This plate is the right-hand wall of a four-wheeled robot's hull and carries two wheel-bearing housings.

Datum: y from midway between the axles, z from the plate's lower edge; mm.

- Housings: 40 mm spigots at y ±165, z 39, each held by four M4 screws on a 24 mm radius at 45 degrees, from outside.
- Crossbars, M5 in their ends: (-290, 9.5), (-207, 9.5), (-207, 124), (212.5, 9.5), (180.5, 124).
- Four spacers to an inner rail, M5, with 8 mm spigots 2 long: (±78, 69), (±100, 27).
- A folded lid closes round the edge: inside faces at y -297.5 and 224.5 and at z 131.5, with 31 mm, 45 degree slopes at both upper corners.
- Worst load: 2.0 kN upward at one housing, when a wheel lands hard.
- Dust and splashes outside. Two people carry the robot, so weight counts.
- Five a year.

Two bearing housings must stay in line with an inner rail, so their bores and the spacer seats are cut in one clamping. The plate is milled from 5 mm 6061-T6, all from its inner face.

At the worst landing, 2,000 N on a 40 x 5 mm bore wall is 10 MPa, so thickness is no problem for strength. It also gives the M4 housing screws seven turns of thread. The spacers' spigots sit in 8 mm recesses 2.2 mm deep, which place the rail without relying on screw clearance.

Three pockets, 3 mm deep, take out weight between the joints. They leave 2 mm of wall, so the hull stays closed to dust, and they keep clear of every housing, bar and spacer. The outline follows the lid's inside, with 3 mm radii where the lid bends.

CAD program (build123d, mm):

```python
"""Short side plate. z counts from the ground, so the plate's lower edge is at z = 111; x = 0 is the inner face, and -x points out of the hull."""

import math
from build123d import *

X = Vector(1, 0, 0)
Z = Vector(0, 0, 1)
BOTH = (-1, 1)
CLEAR = {1.6: 1.8, 2: 2.4, 2.5: 2.9, 3: 3.4, 4: 4.5, 5: 5.5, 6: 6.6}  # ISO 273 medium
TOP = 244
BELLY = 111
NOSE = -299
SLOPE = 32
SHORT_TAIL = 226
SKIN, SHEET, BEND_R = 1.5, 2, 2
PLATE, BAR = 5, 15
FLOOR = BELLY + SHEET
CEILING = TOP - SKIN
RECESS_BACK = -216
BLOCK_FRONT = 188
LOW = FLOOR + BAR / 2
HIGH = CEILING - BAR / 2
NOSE_BAR, MID_BAR = NOSE + SKIN + BAR / 2, RECESS_BACK + SKIN + BAR / 2
TAIL_BAR, ARM_BAR = 212.5, BLOCK_FRONT - BAR / 2
BARS = [(NOSE_BAR, LOW), (MID_BAR, LOW), (MID_BAR, HIGH), (TAIL_BAR, LOW), (ARM_BAR, HIGH)]
WHEEL_R = 150
AXLE_Y = 165
AXLE_Z = WHEEL_R
SPACERS = [(s * y, z) for y, z in ((78, 180), (100, 138)) for s in BOTH]
SPIGOT_D = 8
SPIGOT_L = 2
HOUSING_D = 40
HOUSING_BOLT_R = 24


def place(at, way=Z, x=None):
    """A location whose z points along way."""
    return Plane(origin=at, x_dir=x, z_dir=way).location


def polar(r, angle):
    return r * math.cos(math.radians(angle)), r * math.sin(math.radians(angle))


def circle_of(r, count, first=0):
    return [polar(r, first + k * 360 / count) for k in range(count)]


def on_x(x, spots):
    return [(x, y, z) for y, z in spots]


def shifted(spots, by):
    return [(a + by[0], b + by[1]) for a, b in spots]


def boss(spots, way, d, length, mode=Mode.ADD):
    with Locations(*[place(p, way) for p in spots]):
        Cylinder(d / 2, length, align=(Align.CENTER, Align.CENTER, Align.MIN), mode=mode)


def drill(spots, way, d, depth):
    boss(spots, way, d, depth, Mode.SUBTRACT)


def outline(points, r=0, rounded=None):
    """A polygon, with the listed corners (or all) rounded."""
    with BuildSketch() as shape:
        Polygon(*points, align=None)
        if r:
            fillet([shape.vertices().sort_by_distance(Vector(points[k]))[0] for k in rounded or range(len(points))], r)
    return shape.sketch


def along_x(shape, xs, mode=Mode.ADD):
    """Extrudes a (y, z) sketch between two x."""
    extrude(Plane.YZ.offset(min(xs)) * shape, abs(xs[1] - xs[0]), dir=X, mode=mode)


def window(at, size, r):
    with BuildSketch() as shape:
        with Locations(at):
            RectangleRounded(*size, r)
    return shape.sketch


def inside_hull(tail):
    """The corners of the room under the lid."""
    cut = SLOPE - SKIN * (2 - math.sqrt(2))
    rear, front = tail - SKIN, NOSE + SKIN
    return [(rear, BELLY), (rear, CEILING - cut), (rear - cut, CEILING), (front + cut, CEILING), (front, CEILING - cut), (front, BELLY)]


tail = SHORT_TAIL
out = -1

face, way = out * PLATE, -X * out
axles = [(s * AXLE_Y, AXLE_Z) for s in BOTH]
with BuildPart() as plate:
    along_x(outline(inside_hull(tail), BEND_R + 1, (1, 2, 3, 4)), (0, face))
    for at, size in (((0, 216), (290, 36)), ((0, 142), (160, 44)), ((-244, 184), (72, 76))):  # lightening pockets
        along_x(window(at, size, 9), (0, out * 3), Mode.SUBTRACT)
    drill(on_x(face, axles), way, HOUSING_D, PLATE)
    drill(on_x(face, [p for at in axles for p in shifted(circle_of(HOUSING_BOLT_R, 4, 45), at)]), way, 4, PLATE)
    drill(on_x(face, BARS + SPACERS), way, CLEAR[5], PLATE)
    drill(on_x(0, SPACERS), -way, SPIGOT_D, SPIGOT_L + 0.2)

result = plate.part
```
